Each side of a delivery robot's head carries a round signal light. A dark tube glows between a ring on the shell and an outer cap. Design the cap. Datum: shell's outside, measured outward.

- Tube: 104 mm outside, 98 mm inside, from 2 to 22 mm. The cap closes its outer end and clamps it.
- Ring: its floor is 2 mm thick and lies on the shell, which is 3 mm thick.
- Three 4.5 mm holes pass shell and ring on a 70 mm circle, the first at the top. Screws can only come from inside the robot; the outer face must be plain.
- A light ring, 58 mm across, lies in the middle on the ring's floor.
- The robot is widest lower down: nothing here may stand out more than 52 mm.
- Door frames and trolleys brush past it.
- Annual need: 300.

With a plain face and screws from inside, the cap must bring its own screw posts. Dome and long posts in one piece would need a mould that 300 a year doesn't pay for, so I print it in nylon powder and paint it.

The cap is 108 mm across and 20 mm high and ends 43 mm from the shell, within the 52 mm allowed. Its side curves in to an 82 mm face, so a door frame slides off instead of catching an edge. The face is 2 mm thick. The rim is 5 mm wide, starts at the tube's inside and laps 2 mm over its outside.

Three posts, 9 mm thick, reach 21 mm down from the rim to the ring's floor, 1 mm more than the tube's length. Posts of exactly 20 mm would stop the cap just as it touches the tube, and clamp nothing. Printed posts and cut tube can also differ by about 0.5 mm: a short tube would rattle by that much, and a long one would take the screws' whole pull. So a soft foam ring, 98 mm inside, 104 mm outside and 2 mm thick, is stuck to the rim and presses on the tube. Squeezed to between 0.5 and 1.5 mm, it holds every tube, and the posts take the screws' pull. The posts clear the light ring by 1.5 mm. Each has a 3.3 mm hole, 15 mm deep, for a 4.2 mm thread-forming screw.

The part in build123d (millimetres):

```python
"""Ear cap, the outer cap of the signal light. z = 0 is its rim, 23 mm outside the shell; +z points outward and +y up."""

import math
from build123d import *

EAR_RING_H = 6
EAR_BAND_H = 16
EAR_FOAM_H = 1  # room between tube and rim for a soft foam ring, 2 thick when free
EAR_CAP_D, EAR_FACE_D, EAR_CAP_H = 108, 82, 20
EAR_PCD = 70
sin, cos, tan = (lambda a, f=f: f(math.radians(a)) for f in (math.sin, math.cos, math.tan))
UP = (Align.CENTER, Align.CENTER, Align.MIN)
EAR_HOLES = [(EAR_PCD / 2 * sin(a), EAR_PCD / 2 * cos(a)) for a in (0, 120, 240)]

drop = EAR_BAND_H + EAR_RING_H - 2 + EAR_FOAM_H  # its three posts stand on the ring
with BuildPart() as cap:
    for inset, mode in ((0, Mode.ADD), (2, Mode.SUBTRACT)):
        r, face, top = EAR_CAP_D / 2 - 2.5 * inset, EAR_FACE_D / 2 - inset, EAR_CAP_H - inset
        with BuildSketch(Plane.XZ):
            with BuildLine():
                Polyline((face, top), (0, top), (0, 0), (r, 0))
                RadiusArc((r, 0), (face, top), -24)
            make_face()
        revolve(axis=Axis.Z, mode=mode)
    with Locations([(x, y, -drop) for x, y in EAR_HOLES]):
        Cylinder(4.5, drop + EAR_CAP_H - 1, align=UP)
        Cylinder(3.3 / 2, 15, align=UP, mode=Mode.SUBTRACT)

result = cap.part
```
